This is the end piece of a flexible high-vacuum hose, joining a thin-walled steel bellows to a KF40 port; we need 6,000 a year. Measured from the sealing face, the KF40 side calls for a rim 55 mm across and 3 mm thick with a 15 degree back. It takes a centering ring with a lip 41 mm across and 2 mm long, and a clamp of 47 mm bore that reaches 6 mm behind the face.

The bellows has a 0.145 mm wall of 304L and a 39.5 mm bore. Its end is a half crest, 1.75 mm wide inside and centred 16.75 mm from the face. The open rim is 46.5 mm inside, and a roller can curl it in to 45.5 mm after fitting. The first root has a 0.875 mm radius on the vacuum side, centred at 18.5 mm on a 41.25 mm circle. The joint carries about 220 N along the axis, must be helium-tight with no gap open to the vacuum, and is baked at 150 °C.

The bellows is 304L, so the flange is too, and the two can be welded without filler. Every surface is round, so it is turned from hollow bar.

A 46.2 mm collar, 1.75 mm thick, fills the width of the half crest. The open rim passes it with 0.3 mm of play and is then curled down behind it. A groove 1.1 mm wide and 43 mm across lets the roller in.

The seal is a laser weld made from the bore, so no gap stays open to the vacuum. The hub wall is 2.5 mm thick and would draw the heat away from the foil. The weld therefore goes on a lip, 0.3 mm thick at its root, with a relief behind it. The lip's hollow matches the root's 0.875 mm radius and centres the bellows.

The recess, 41.2 by 2.5 mm, clears the ring's lip by 0.5 mm in depth. The 44.5 mm hub passes inside the clamp and gives the lathe over 9 mm of plain cylinder to grip while the sealing face is cut.

The part in FreeCAD (millimetres):

```python
"""Flange. Sealing face on z = 0, hub on top."""

import FreeCAD as App
import Part
from FreeCAD import Vector
from math import acos, cos, radians, sin, tan

LENGTH = 100  # face to face
RIM_D = 55
RIM_T = 3
TAPER = 15  # the back, on which the clamp rides
RECESS_D = 41.2  # takes the centering ring, whose lip ends 0.5 above the floor
RECESS_DEPTH = 2.5
BORE_D = 39.5  # of the hubs and of the bellows' roots
HUB_D = 44.5
FLANGE_L = 17.9  # to the tip of the weld lip
GROOVE_W = 1.1  # between hub and end crest; clears the seaming roller
GROOVE_D = 43
COLLAR_D = 46.2  # stands inside the end crest
LIP_T = 0.3  # the weld lip cradles and centres the end flank, and melts with it
RELIEF_D = 41  # frees the weld lip from the mass of the hub
RELIEF_W = 1.6
ROUND = 0.4  # between back and hub, and on the collar
EDGE = 0.4  # chamfer on rim, mouth and hub
BORE_EDGE = 0.3  # chamfer at both ends of the plain bore
CRESTS = 20
PITCH = 3.5
FOLDS = CRESTS - 1
FORMED_L = FOLDS * PITCH
FOLD_R = PITCH / 4  # of crests and roots, on the vacuum side
ROOT_CENTRE = BORE_D / 2 + FOLD_R
HUB_START = RIM_T + (RIM_D - HUB_D) / 2 * tan(radians(TAPER))
COLLAR_BACK = (LENGTH - FORMED_L) / 2 - FOLD_R
COLLAR_FACE = COLLAR_BACK + 2 * FOLD_R
HUB_END = COLLAR_BACK - GROOVE_W
BORE_END = COLLAR_FACE - LIP_T - RELIEF_W
CRADLE_ANGLE = acos((COLLAR_FACE + FOLD_R - FLANGE_L) / FOLD_R)  # from its lowest point to the lip's tip


def cradle(angle):
    """The point of the cradle at this angle from its lowest point, towards the bore."""
    return Vector(ROOT_CENTRE - FOLD_R * sin(angle), 0, COLLAR_FACE + FOLD_R - FOLD_R * cos(angle))


def profile(corners):
    """Edges through the corners (x, z, chamfer, radius), from the first to the last."""
    points = [Vector(x, 0, z) for x, z, _, _ in corners]
    edges = []
    start = points[0]
    for i in range(1, len(points) - 1):
        corner = points[i]
        chamfer, radius = corners[i][2:]
        if not chamfer and not radius:
            edges.append(Part.LineSegment(start, corner).toShape())
            start = corner
            continue
        back = (points[i - 1] - corner).normalize()
        ahead = (points[i + 1] - corner).normalize()
        half = back.getAngle(ahead) / 2
        setback = chamfer or radius / tan(half)
        first = corner + back * setback
        last = corner + ahead * setback
        edges.append(Part.LineSegment(start, first).toShape())
        if chamfer:
            edges.append(Part.LineSegment(first, last).toShape())
        else:
            middle = corner + (back + ahead).normalize() * (radius / sin(half) - radius)
            edges.append(Part.Arc(first, middle, last).toShape())
        start = last
    edges.append(Part.LineSegment(start, points[-1]).toShape())
    return edges


tip = cradle(CRADLE_ANGLE)
section = profile([
    (tip.x, tip.z, 0, 0),
    (BORE_D / 2, FLANGE_L, 0, 0),
    (BORE_D / 2, BORE_END + RELIEF_W, 0, 0),  # relief
    (RELIEF_D / 2, BORE_END + RELIEF_W, 0, 0),
    (RELIEF_D / 2, BORE_END, 0, 0),
    (BORE_D / 2, BORE_END, BORE_EDGE, 0),
    (BORE_D / 2, RECESS_DEPTH, BORE_EDGE, 0),
    (RECESS_D / 2, RECESS_DEPTH, 0, 0),
    (RECESS_D / 2, 0, EDGE, 0),
    (RIM_D / 2, 0, EDGE, 0),
    (RIM_D / 2, RIM_T, EDGE, 0),
    (HUB_D / 2, HUB_START, 0, ROUND),
    (HUB_D / 2, HUB_END, EDGE, 0),
    (GROOVE_D / 2, HUB_END, 0, 0),
    (GROOVE_D / 2, COLLAR_BACK, 0, 0),
    (COLLAR_D / 2, COLLAR_BACK, 0, ROUND),
    (COLLAR_D / 2, COLLAR_FACE, 0, ROUND),
    (ROOT_CENTRE, COLLAR_FACE, 0, 0),
])
section.append(Part.Arc(cradle(0), cradle(CRADLE_ANGLE / 2), tip).toShape())  # cradle

flange = Part.Face(Part.Wire(section)).revolve(Vector(0, 0, 0), Vector(0, 0, 1), 360)

result = flange
Part.show(result)
```
